Below the screen on a cabinet's door runs a bright strip that shows four status lamps and gives the front its accent.

Datum: the strip's centre and the door's front face, in mm.

- Above it, at y +10, a screen frame 200 wide and 10 high butts against it. Its sides have 3° of draft and its front edges are rounded by 1.
- Lamps: on a board behind the door, shining through at x ±11 and ±33, y +4. They run on 24 V at under 1 W.
- A smoked film 0.5 thick covers the lamps and should lie flush. It needs a trapezoid 100 wide at y +10 and 84 wide at y -1, and is itself 0.3 smaller all round.
- Screws: 2.9 x 13 self-tapping, from behind, at x ±70, y 0. They pass 6.2 of board, spacer and door first.
- Plain door area: 202 wide, down to y -11.
- Only touched in passing; 1,000 a year.

A bright metal look on a small moulded part means chrome on ABS, which takes plating well. The lamps' low power asks for nothing more heat-proof.

The strip is a shell, 200 x 20 mm and 11 mm high, so it stands 1 mm proud of the frame above and reads as a line of its own. Its lower corners are cut off at 4 x 5 mm. Walls are 2 mm, with 3° of draft. The front edges are rounded by 1 mm, except the one along the screen frame, which stays sharp to keep the joint narrow. The joint is closed at the door, but the draft of both parts opens it to 1 mm at the frame's front, and the frame's rounded edge widens it further.

A recess 0.5 mm deep takes the film flush and leaves 1.5 mm of wall under it, with a 4 mm hole for each lamp. The draft brings the strip's upper edge in to y +9.4 at the front, so a film that ends at y +9.7, 0.3 mm inside its trapezoid, would overhang it by 0.3 mm. The film's designer is asked to take that 0.3 mm off its upper edge, so that it ends at y +9.4. The recess itself runs to y +10, out through the strip's edge: stopped at y +9.4, it would leave a sliver of ABS less than 0.1 mm thick. Two cored bosses, 9 mm deep, take 6.8 mm of screw.

The model, in CadQuery:

```python
"""Trim."""

import cadquery as cq

BEZEL = (200, 132)
WALL = 2
TRIM_W, TRIM_H, TRIM_T, TRIM_SCREW_X, LENS_T = 20, 11, 2, 70, 0.5
LENS = [(-50, 10), (-42, -1), (42, -1), (50, 10)]  # runs out through the drafted upper edge
LAMPS = [(x, 4) for x in (-33, -11, 11, 33)]

x, y, inside = BEZEL[0] / 2, TRIM_W / 2, TRIM_H - TRIM_T
outline = [(-x, y), (-x, 5 - y), (4 - x, -y), (x - 4, -y), (x, 5 - y), (x, y)]

cavity = (
    cq.Workplane("XY")
    .polyline(outline)
    .close()
    .offset2D(-WALL, "intersection")
    .extrude(inside, taper=3)
    .faces(">Z")
    .edges()
    .fillet(0.6)
)
top = cq.Workplane("XY", origin=(0, 0, TRIM_H))
lens = top.polyline(LENS).close().extrude(-LENS_T)
lamps = top.pushPoints(LAMPS).circle(4 / 2).extrude(-TRIM_T)

screws = cq.Workplane("XY").pushPoints([(-TRIM_SCREW_X, 0), (TRIM_SCREW_X, 0)])
posts = screws.eachpoint(cq.Solid.makeCone(2.9, 3.1, inside))
bores = screws.eachpoint(cq.Solid.makeCone(1.2, 1.1, inside))

result = (
    cq.Workplane("XY")
    .polyline(outline)
    .close()
    .extrude(TRIM_H, taper=3)
    .faces(">Z")
    .edges("not >Y")
    .fillet(1)
    .cut(cavity)
    .cut(lens)
    .cut(lamps)
    .union(posts)
    .cut(bores)
)
```
